This crank tilts a heavy robot's forearm through a tie rod. Its origin lies on the shoulder axis; x points to the rod's pin and y to the right.

- Reducer, from the right: its flange seats at y = 200 and has 30 holes for M12 on a 412 circle, and one for an 8 mm dowel at x = 206, midway between two of them. Its body is 384 across and reaches in to y = 140.
- Journal, from the left: an 80 mm spigot, 15 long, seats at y = 99, with four M12 screws on a 50 circle. Its bearing steadies the crank in the lower arm.
- Tie rod: its eye is 116 across and 56 thick, centred at x = 410, y = 82. The pin needs 60 mm seats on both sides; its head seats on the right at y = 139, with six M6 screws on an 84 circle. The rod folds from 28° to 155° against the crank.
- Zero gauge: one of its two pins enters a 6 mm hole, 8 deep, in the cup's rim at x = -220, y = 188, z = 0.

The reducer drives with 22,500 N m at peak. When the linkage is nearly flat, the rod pulls or pushes with up to 130 kN. We make 100 robots a year.

A deep cup for the reducer, an arm set inwards and a fork for the rod have to be one stiff piece. I cast it in ductile iron in a core package, with 3 mm on the seats, and mill and tap it from both sides.

The cup is 440 across. That puts the 412 screw circle midway in a wall of 28. Its floor starts at y = 135, 5 clear of the reducer, and is 24 thick; a boss carries it on to the journal's seat and gives the M12 screws 20 mm of thread.

The fork's gap is 62, which leaves 3 on each side of the rod's eye, and it is opened on one side for the folding shank. The ears are 113 across, 23 thick on the left and 26 on the right. Each takes about 65 kN. Across the right ear, less two M6 threads for the pin's screws, that is 65,000 / (41 x 26) = 61 MPa on average.

The model, in CadQuery:

```python
"""Crank."""

import math
import cadquery as cq

CRANK_LENGTH = 410           # crank and rear lever of the elbow housing
ROD_Y = 82                   # the rod runs right of the middle plane
STOCK = 3                    # left on cast faces that are machined
LEAD_IN = 0.8                # chamfer on seats and spigots
SLIP = 0.04                  # clearance of a spigot, off the shaft
BORE_PLAY = 0.12             # on a seat over 200 that takes a bought spigot
REAMER_ROOM = 0.5            # drilled beyond a reamed hole
DOWEL = (8, 20)
DOWEL_DEPTH = 12
ZERO_HOLE = (6, 8)           # each axis has a pair, which takes the two pins of a gauge at its zero
PITCH = {6: 1, 12: 1.75}
TAP_DRILL = {6: 5, 12: 10.2}
Y, Z = cq.Vector(0, 1, 0), cq.Vector(0, 0, 1)


def facing_right(x, y):
    """A workplane at (x, y, 0) whose normal is +Y."""
    return cq.Workplane(cq.Plane((x, y, 0), (1, 0, 0), (0, 1, 0)))


def turned(profile):
    """A profile of (r, z) revolved about z."""
    return cq.Workplane("XZ").polyline(profile).close().revolve(360, (0, 0, 0), (0, 1, 0))


def flowing(rows, count=24):
    """Rows at even steps, on curves that pass through the given rows and never overshoot them."""
    steps = [math.hypot(b[0] - a[0], max(abs(v - u) for u, v in zip(a[1:5], b[1:5]))) for a, b in zip(rows, rows[1:])]
    rates = [[(v - u) / h for u, v in zip(a, b)] for a, b, h in zip(rows, rows[1:], steps)]
    slopes = [rates[0], *([2 * p * q / (p + q) if p * q > 0 else 0 for p, q in zip(a, b)] for a, b in zip(rates, rates[1:])), rates[-1]]
    out = []
    for i in range(count):
        s, k = i * sum(steps) / (count - 1), 0
        while k < len(steps) - 1 and s > steps[k]:
            s, k = s - steps[k], k + 1
        t, h = s / steps[k], steps[k]
        out.append([(1 + 2 * t) * (1 - t) ** 2 * a + t * (1 - t) ** 2 * h * p + t * t * (3 - 2 * t) * b + t * t * (t - 1) * h * q
                    for a, b, p, q in zip(rows[k], rows[k + 1], slopes[k], slopes[k + 1])])
    return out


def section(x, u0, u1, v0, v1, r):
    """A rectangle across x, with corners of cubic curves, which loft to plainer faces."""
    runs = []
    for u, v, a, b in ((u0, v0, Z, Y), (u1, v0, -Y, Z), (u1, v1, -Z, -Y), (u0, v1, Y, -Z)):
        runs.append([cq.Vector(x, u, v) + way * r for way in (a, a * 0.448, b * 0.448, b)])
    edges = []
    for run, following in zip(runs, runs[1:] + runs[:1]):
        edges += [cq.Edge.makeBezier(run), cq.Edge.makeBezier([run[-1], following[0]])]
    return cq.Wire.assembleEdges(edges)


def lofted(rows):
    """A smooth solid through rows (station, u0, u1, v0, v1, corner radius)."""
    return cq.Workplane(obj=cq.Solid.makeLoft([section(*row) for row in flowing(rows)]))


def drilled(spots, *steps):
    """Cutters for like holes below spots, in steps of (diameter, depth)."""
    profile, top = [(0, 1)], 1
    for d, depth in steps:
        profile += [(d / 2, top), (d / 2, -depth)]
        top = -depth
    cutter = turned(profile + [(0, top)]).val()
    return spots.eachpoint(lambda at: cutter.moved(at), True)


def tapped(spots, d, length):
    """Tapped holes for screws that go in by length."""
    return drilled(spots, (d, length + 2 * PITCH[d]), (TAP_DRILL[d], length + 5 * PITCH[d]))


def reamed(spots, d, depth):
    return drilled(spots, (d, depth), (d - 0.2, depth + REAMER_ROOM))


def seat(place, face, bore, depth):
    """Clears a face at place, and a bore below it."""
    rise = STOCK + 1         # how far above the face the first step is cleared
    cutter = turned([(0, rise), (face / 2, rise), (face / 2, 0), (bore / 2 + LEAD_IN, 0),
                     (bore / 2, -LEAD_IN), (bore / 2, -depth), (0, -depth)]).val()
    return place.eachpoint(lambda at: cutter.moved(at), True)


REDUCER_FLANGE = 27          # thickness
REDUCER_BODY = 192           # radius
RING_FIT = 0.02              # interference of a bearing's ring: m5 on the shaft, N7 in the housing
BEARING_BORE = 80            # 2216
HUB_Y = 200
CASE_CIRCLE = 412
HUB_R = 220
CUP_FLOOR = 135
HUB_ZERO_Y = 188             # the zero hole stands level with its mate on the robot's turret when the crank is level
CRANK_BEARING_Y = 99

FORK_HALF = 31
FORK_RIGHT = 57
FORK_LEFT = 54
FORK_R = 56
PIN_SEAT = 60

CRANK_ROWS = [(120, 115, 193, -125, 125, 14), (200, 112, 184, -96, 96, 14), (255, 61, 160, -78, 78, 14), (325, 32, 137, -64, 64, 12), (CRANK_LENGTH, 33, 134, -54, 54, 10)]
CRANK_WINDOW = [(228, -40), (294, -24), (294, 8), (268, 32), (228, 44)]
CRANK_NOTCH = [(201, 0), (299, 0), (299, ROD_Y - FORK_HALF), (340, ROD_Y - FORK_HALF), (340, ROD_Y + FORK_HALF), (201, ROD_Y + FORK_HALF)]
CRANK_BACK, JOURNAL_SPIGOT = 111, 15

arm = lofted(CRANK_ROWS)

# The drum that carries a shoulder reducer's case
hub = (
    cq.Workplane("XY")
    .polyline([(0, CRANK_BACK), (HUB_R - 8, CRANK_BACK), (HUB_R, HUB_Y - 24), (HUB_R, HUB_Y + STOCK), (0, HUB_Y + STOCK)])
    .close()
    .revolve(360, (0, 0, 0), (0, 1, 0))
    .faces("<Y").edges().fillet(30)
)

journal_boss = (
    cq.Workplane("XY")
    .polyline([(0, CRANK_BEARING_Y - STOCK), (47, CRANK_BEARING_Y - STOCK), (47.5, CRANK_BEARING_Y + 2), (68, CRANK_BACK + 1), (0, CRANK_BACK + 1)])
    .close()
    .revolve(360, (0, 0, 0), (0, 1, 0))
)

# tab on the hub
tab = (
    cq.Workplane("XY", origin=(0, 160, HUB_R - 12))
    .rect(24, 40)
    .extrude(24)
    .edges("|Z").fillet(4)
    .faces(">Z").edges().fillet(3)
    .rotate((0, 0, 0), (0, 1, 0), 207)
)

fork_end = (
    facing_right(CRANK_LENGTH, ROD_Y - FORK_LEFT - STOCK)
    .circle(FORK_R + 0.5)
    .extrude(FORK_LEFT + FORK_RIGHT + 2 * STOCK)
    .edges("%CIRCLE").fillet(3)
)

# Room for the rod's eye, and for its shank as it folds toward the crank
fork_gap = (
    cq.Workplane("XZ", origin=(0, ROD_Y + FORK_HALF, 0))
    .polyline([(CRANK_LENGTH + 90, -90), (CRANK_LENGTH - 30, -90), (CRANK_LENGTH - 84, -12), (CRANK_LENGTH - 300, 140), (CRANK_LENGTH + 90, 140)])
    .close()
    .extrude(2 * FORK_HALF)
    .edges(cq.selectors.NearestToPointSelector((CRANK_LENGTH - 84, ROD_Y, -12))).fillet(60)
)

notch = cq.Workplane("XY", origin=(0, 0, -9)).polyline(CRANK_NOTCH).close().extrude(149)

# The corner at z = -24 is tighter than the others
window = (
    cq.Workplane("XZ", origin=(0, HUB_Y, 0))
    .polyline(CRANK_WINDOW)
    .close()
    .extrude(HUB_Y)
    .edges("|Y").filter(lambda e: abs(e.Center().z + 24) > 1).fillet(18)
    .edges(cq.selectors.NearestToPointSelector((294, HUB_Y / 2, -24))).fillet(16)
)

# The room for the reducer behind its seat
cup_room = (
    facing_right(0, CUP_FLOOR)
    .circle(REDUCER_BODY + 2)
    .extrude(HUB_Y - 30 - CUP_FLOOR)
    .faces("<Y").edges().fillet(3)
)

body = (
    arm.union(hub).union(journal_boss).union(tab).union(fork_end)
    .cut(fork_gap).cut(notch).cut(window).cut(cup_room)
)

# Seats of the reducer's case, the journal and the pin
case_face = facing_right(0, HUB_Y)
pin_right = facing_right(CRANK_LENGTH, ROD_Y + FORK_RIGHT)
pin_left = cq.Workplane("XZ", origin=(CRANK_LENGTH, ROD_Y - FORK_LEFT, 0))
journal_face = cq.Workplane("XZ", origin=(0, CRANK_BEARING_Y, 0))
body = (
    body
    .cut(seat(case_face, 2 * HUB_R + 8, 2 * REDUCER_BODY + BORE_PLAY, 31))
    .cut(seat(journal_face, 104, BEARING_BORE + RING_FIT + SLIP, JOURNAL_SPIGOT + 1))
    .cut(seat(pin_left, 2 * FORK_R + 8, PIN_SEAT, FORK_LEFT - FORK_HALF + 2))
    .cut(seat(pin_right, 2 * FORK_R + 8, PIN_SEAT, FORK_RIGHT - FORK_HALF + 2))
)

# Holes
case_screws = facing_right(0, HUB_Y).polarArray(CASE_CIRCLE / 2, 6, 360, 30)
pin_screws = facing_right(CRANK_LENGTH, ROD_Y + FORK_RIGHT).polarArray(42, 0, 360, 6)
case_dowel = facing_right(CASE_CIRCLE / 2, HUB_Y)
zero_hole = cq.Workplane("ZY", origin=(-HUB_R, HUB_ZERO_Y, 0))
journal_floor = CRANK_BEARING_Y + JOURNAL_SPIGOT + 1
journal_screws = cq.Workplane("XZ", origin=(0, journal_floor, 0)).polarArray(25, 45, 360, 4)
body = (
    body
    .cut(tapped(case_screws, 12, 45 - REDUCER_FLANGE))
    .cut(tapped(pin_screws, 6, 16 - 4))
    .cut(reamed(case_dowel, DOWEL[0], DOWEL_DEPTH))
    .cut(reamed(zero_hole, *ZERO_HOLE))
    .cut(drilled(journal_screws, (12, CUP_FLOOR - journal_floor + 1)))
)

result = body
```
